- Top plate of a folding two-blade propeller. It holds the upper ends of both blade pivots, so that the bolts aren't bent.
- Pivots: 86 mm apart. Each is a hardened bush, 13 mm outside and 20 mm long, clamped by an M8 button-head bolt from above, with a 14 mm head.
- A friction washer of 22 mm bears on the underside round each bush and is pressed up with up to 820 N.
- At 2,650 rpm each 230 g blade pulls outward with about 5 kN. Its middle lies a little nearer this plate than the hub, so the plate takes about 2.8 kN at each end.
- Spins in rain and spray; imbalance matters.
- Yearly need: 600.

The two blades pull against each other through this plate, so it is a tension link with 2.8 kN in it. I mill it from 7075-T6: a strip 22 mm wide and 6 mm thick with round ends, 108 mm long. The width matches the friction washers, so they are backed all round.

Each end has a seat for the bush on the underside, 13 mm across and 2 mm deep. The blade's pull goes from bush to seat, and the bolt only clamps. Above the seat an 8.2 mm hole passes the bolt.

The weakest section is through a pivot: 2 × (22 − 13) + 4 × (22 − 8.2) = 73 mm². That gives 38 MPa in plain tension, and the seats on the underside add some bending.

Between the pivots I take out a pocket 11 mm wide and 2 mm deep to save weight. It leaves 110 mm², still more than at the pivots. The shape is symmetrical about the shaft, for balance. Tumbling and anodising finish it.

CAD program (build123d, mm):

```python
"""Blade strap."""

from build123d import *

LEAD = 0.5  # the usual lead-in
BLADE_Y = 43
STRAP_T = 6
BLADE_BUSH = 13
BUSH_SUNK = 2
Z = Vector(0, 0, 1)
FOOTED = (Align.CENTER, Align.CENTER, Align.MIN)
CUT = Mode.SUBTRACT


def outline(points):
    """A polygon whose corners (x, y, radius) are rounded."""
    with BuildSketch(mode=Mode.PRIVATE) as sketch:
        Polygon(*[p[:2] for p in points], align=None)
        for radius in {p[2] for p in points if len(p) > 2}:
            corners = [Vector(*p[:2]) for p in points if tuple(p[2:]) == (radius,)]
            fillet([v for v in sketch.vertices() if any((Vector(v) - c).length < 1e-4 for c in corners)], radius)
    face = sketch.sketch.face()
    return face if face.normal_at().Z > 0 else -face


def prism(points, start, stop, plane=Plane.XY, mode=Mode.ADD):
    extrude(plane.offset(start) * outline(points), stop - start, dir=plane.z_dir, mode=mode)


def block(x, y, z, radius=0, plane=Plane.XY, mode=Mode.ADD):
    corner = (radius,) if radius else ()
    prism([(x[0], y[0], *corner), (x[1], y[0], *corner), (x[1], y[1], *corner), (x[0], y[1], *corner)], *z, plane, mode)


def pegs(points, along, d, length, mode=Mode.ADD):
    with Locations(*[Plane(p, z_dir=along).location for p in points]):
        Cylinder(d / 2, length, align=FOOTED, mode=mode)


def holes(points, along, d, depth):
    pegs(points, along, d, depth, CUT)


def lead_ins(points, along, d, size=LEAD):
    """A chamfer at the mouth of each hole."""
    with Locations(*[Plane(p, z_dir=along).location for p in points]):
        Cone(d / 2 + size, d / 2, size, align=FOOTED, mode=CUT)


def pair(half):
    return (-half, half)


def bush_seats(z, way):
    mouths = [(0, y, z) for y in pair(BLADE_Y)]
    holes(mouths, way, BLADE_BUSH, BUSH_SUNK)
    lead_ins(mouths, way, BLADE_BUSH, 0.3)


with BuildPart() as strap:
    with BuildSketch():
        SlotCenterToCenter(2 * BLADE_Y, 22, rotation=90)
    extrude(amount=STRAP_T)
    block(pair(5.5), pair(28), (STRAP_T - 2, STRAP_T), 5, mode=CUT)
    holes([(0, y, 0) for y in pair(BLADE_Y)], Z, 8.2, STRAP_T)
    bush_seats(0, Z)

result = strap.part
```
